A greenhouse robot's bought wheel has to be joined to its drive shaft so that it comes off without disturbing the bearings. Take the outboard face of the outer bearing's inner ring as datum; that ring is 17 mm in the bore and 24.4 outside. The 17 mm shaft ends 24 mm outboard, with a 5 x 5 x 20 key and an M6 end thread for a 28 x 4 mm countersunk washer. A fixed 28 x 38 x 7 shaft seal occupies 3 to 10 mm, and round it, on a 50 mm circle, four fixed M4 button heads reach out to 12.2 mm. The wheel's 4 mm disc starts at 26 mm, with a 40.2 mm bore and four 9 mm holes on a 70 mm circle, inside a rim whose bore narrows to 90 mm at the disc. Loads are 22 N m of torque, 270 N upright at 48 mm, and 135 N sideways at 125 mm radius. Ten are needed a year, for wet soil.

One turned piece of C45 does four jobs along its length, and steel wears less under the seal's lip than aluminium would.

- A 24 mm nose bears on the inner ring alone, so the end screw clamps ring and hub together.
- A 28 mm land carries the seal's lip. It is turned in the same chucking as bore and nose, so it runs true. A plain 0.5 mm chamfer on its edge would start at 27 mm diameter, 1.5 mm too wide for a seal of this size, and could cut or fold the lip as the hub is pushed in. So a smooth lead-in, free of burrs, widens from 25.5 to 28 mm diameter, at 30° to the axis and 2.2 mm long. It starts 0.8 mm from the bearing, so the land has its full diameter from 3 mm, where the seal begins.
- An 86 mm flange, 12 mm thick, takes four M8 threads. It leaves 4 mm of metal outside them and 2 mm to the rim.
- A 40 mm spigot, 3 mm long, centres the wheel.

The washer is sunk into the spigot and seats at 25 mm, 1 mm beyond the shaft's end, so tightening pulls the hub home. The keyway is broached right through. With four wheel screws out, the wheel leaves while hub, seal and bearings stay put. The hub is zinc-plated, with its seats masked.

The model, in build123d:

```python
"""Wheel hub. Its nose clamps the outer bearing's inner ring, and the seal's lip runs behind the nose."""

import math
from build123d import *

def sin(angle):
    return math.sin(math.radians(angle))


def cos(angle):
    return math.cos(math.radians(angle))


def around(radius, azimuths):
    return [(radius * sin(a), -radius * cos(a)) for a in azimuths]


def bolt_circle(diameter, start=0, count=4):
    return around(diameter / 2, [start + k * 360 / count for k in range(count)])


ON_BASE = (Align.CENTER, Align.CENTER, Align.MIN)
lead_in = 0.5
wheel_x = 228
rim_disc_t = 4
rim_offset = 20  # the disc's middle lies this far inboard of the wheel's
gearbox_x = 38
gearbox_w = 62
bracket_span = 75
bracket_x = gearbox_x + gearbox_w / 2
key_w = 5
key_rise = 2.3
bearing_bore = 17
bearing_w = 12
bearing_gap = 10
housing_x = bracket_x + bracket_span
housing_lip = 2
seal_bore = 28
seal_lead_d, seal_lead_l = 25.5, 2.2  # a smooth lead-in, which spares the seal's lip as the hub is pushed in
hub_nose_l = 0.8  # so short that the lead-in ends where the seal begins
bearing_xs = (housing_x + housing_lip, housing_x + housing_lip + bearing_w + bearing_gap)
hub_x = bearing_xs[1] + bearing_w
hub_l, hub_nose_d, hub_flange_d, hub_flange_t, hub_spigot_d, wheel_holes = 29, 24, 86, 12, 40, bolt_circle(70, 45)
hub_face = wheel_x - rim_offset - rim_disc_t / 2 - hub_x
hub_washer_d, hub_washer_t = 28, 4  # sunk in the hub's spigot
shaft_seat_d = bearing_bore + 0.01


def stepped(outside, inside=None, edge=lead_in):
    """Half the section of a turned piece. outside, inside: (diameter, from z, to z), upward. Its outer corners are chamfered."""
    points = [(d / 2, z) for d, *zs in outside for z in zs]
    points += [(d / 2, z) for d, *zs in reversed(inside) for z in reversed(zs)] if inside else [(0, points[-1][1]), (0, points[0][1])]
    turns = zip(points[-1:] + points[:-1], points, points[1:] + points[:1])
    corners = [b for a, b, c in turns if b[0] and (b[0] - a[0]) * (c[1] - b[1]) > (b[1] - a[1]) * (c[0] - b[0])]
    with BuildSketch() as section:
        Polygon(*points, align=None)
        if edge:
            chamfer([v for v in section.vertices() if any(math.hypot(v.X - r, v.Y - z) < 1e-6 for r, z in corners)], edge)
    return Plane.XZ * section.sketch


def holes(places, diameter, low, high, plane=Plane.XY):
    """Drills the open part, square to the plane."""
    with Locations(plane.offset(low)), Locations(*places):
        Cylinder(diameter / 2, high - low, align=ON_BASE, mode=Mode.SUBTRACT)


back = hub_face - hub_flange_t
with BuildPart() as hub:
    outside = [(hub_nose_d, 0, hub_nose_l), (seal_bore, hub_nose_l, back), (hub_flange_d, back, hub_face), (hub_spigot_d, hub_face, hub_l)]
    revolve(stepped(outside, [(shaft_seat_d + 0.02, 0, hub_l - hub_washer_t), (hub_washer_d + 0.5, hub_l - hub_washer_t, hub_l)]), Axis.Z)
    lead_end = hub_nose_l + seal_lead_l
    revolve(stepped([(seal_bore + 2, hub_nose_l, lead_end)], [(seal_lead_d, hub_nose_l), (seal_bore, lead_end)], 0), Axis.Z, mode=Mode.SUBTRACT)
    Box(bearing_bore / 2 + key_rise, key_w, hub_l, align=(Align.MIN, Align.CENTER, Align.MIN), mode=Mode.SUBTRACT)
    holes(wheel_holes, 8, back, hub_face)

result = hub.part
```
